A gear motor stands on a level 3 mm deck, but its shaft must lean 8° from upright, top to the front. Design the piece between them.

- Gear motor: a centring spigot of 80 j6, 24 mm long, and four tapped M8 holes on a 100 mm circle, at 45° to the machine's axes. Its foot is 127 mm wide and 96 mm deep, and its middle lies 11.5 mm to the right of the shaft, seen from the front.
- Deck: a window 94 mm square with 10 mm corners. The shaft's axis crosses the deck's upper face at the window's centre.
- The motor's screws can be reached only from below, through that window.
- Loads at the flange: 157 Nm of bending from any side, 100 Nm of torque at the start, 800 N of downward pull.
- The deck is a weldment, and the motor must be replaceable.
- 200 a year, for use in damp grain stores.

Two faces at 8° to each other, with a bore square to one of them, call for machining. The wedge is milled from 6061-T6 block, which also welds to the deck.

It measures 136 x 116 mm, so it carries the whole foot and leaves a margin for the weld. On the shaft's axis it is 16 mm high. Its front edge is then still 8 mm thick; the rear is about 24 mm.

A square pilot of 93.6 mm, 2.5 mm deep, drops into the deck's window, sets the place and keeps the edges parallel before welding. It goes in four ways round, so the welder must turn the thick edge to the rear. The spigot's bore is 80.2 mm, because welding draws it a little, and has a small lead-in.

The slanted underside would give the front and rear screws different lengths, and all four a crooked seat. Counterbores of 15 mm, cut from below and square to the flange, leave 9 mm under every head. Four equal M8 screws then fit, and all of them lie within the window.

The part in build123d (millimetres):

```python
"""Motor seat. The wedge that tilts the gear motor. Its face is z = 0."""

import math
from build123d import *

def sin(angle):
    return math.sin(math.radians(angle))


def cos(angle):
    return math.cos(math.radians(angle))


WELD_GAP = 0.2
TAB_H = 2.5
TILT = 8
SEAT_H = 16
SEAT_X = (-58, 78)
SEAT_D = 116
SEAT_CORNER = 10
SPIGOT_D = 80  # B14 face, size 120: spigot 80 j6, four holes on a circle of 100
SEAT_BORE = SPIGOT_D + 0.2  # welding draws the bore a little
FLANGE_PCD = 100
FLANGE_BOLT = FLANGE_PCD / 2 * cos(45)
SEAT_GRIP = 9
SEAT_HOLE = 9
SEAT_COUNTERBORE = 15
WINDOW = 94  # in the deck; a pilot under the seat fits it
WINDOW_R = 10
LEAD_IN = 1
HIGH = (Align.CENTER, Align.CENTER, Align.MAX)

underside = Plane((0, 0, -SEAT_H / cos(TILT)), x_dir=(1, 0, 0), z_dir=(0, sin(TILT), cos(TILT)))
with BuildPart() as seat:
    with BuildSketch(), Locations((sum(SEAT_X) / 2, 0)):
        RectangleRounded(SEAT_X[1] - SEAT_X[0], SEAT_D, SEAT_CORNER)
    extrude(amount=-2 * SEAT_H)
    split(bisect_by=underside)
    with BuildSketch(underside):
        RectangleRounded(WINDOW - 2 * WELD_GAP, WINDOW - 2 * WELD_GAP, WINDOW_R)
    extrude(amount=-TAB_H)
    CounterSinkHole(SEAT_BORE / 2, SEAT_BORE / 2 + LEAD_IN / 2, counter_sink_angle=90)
    with GridLocations(2 * FLANGE_BOLT, 2 * FLANGE_BOLT, 2, 2):
        Hole(SEAT_HOLE / 2)
    with Locations((0, 0, -SEAT_GRIP)), GridLocations(2 * FLANGE_BOLT, 2 * FLANGE_BOLT, 2, 2):
        Cylinder(SEAT_COUNTERBORE / 2, 2 * SEAT_H, align=HIGH, mode=Mode.SUBTRACT)

result = seat.part
```
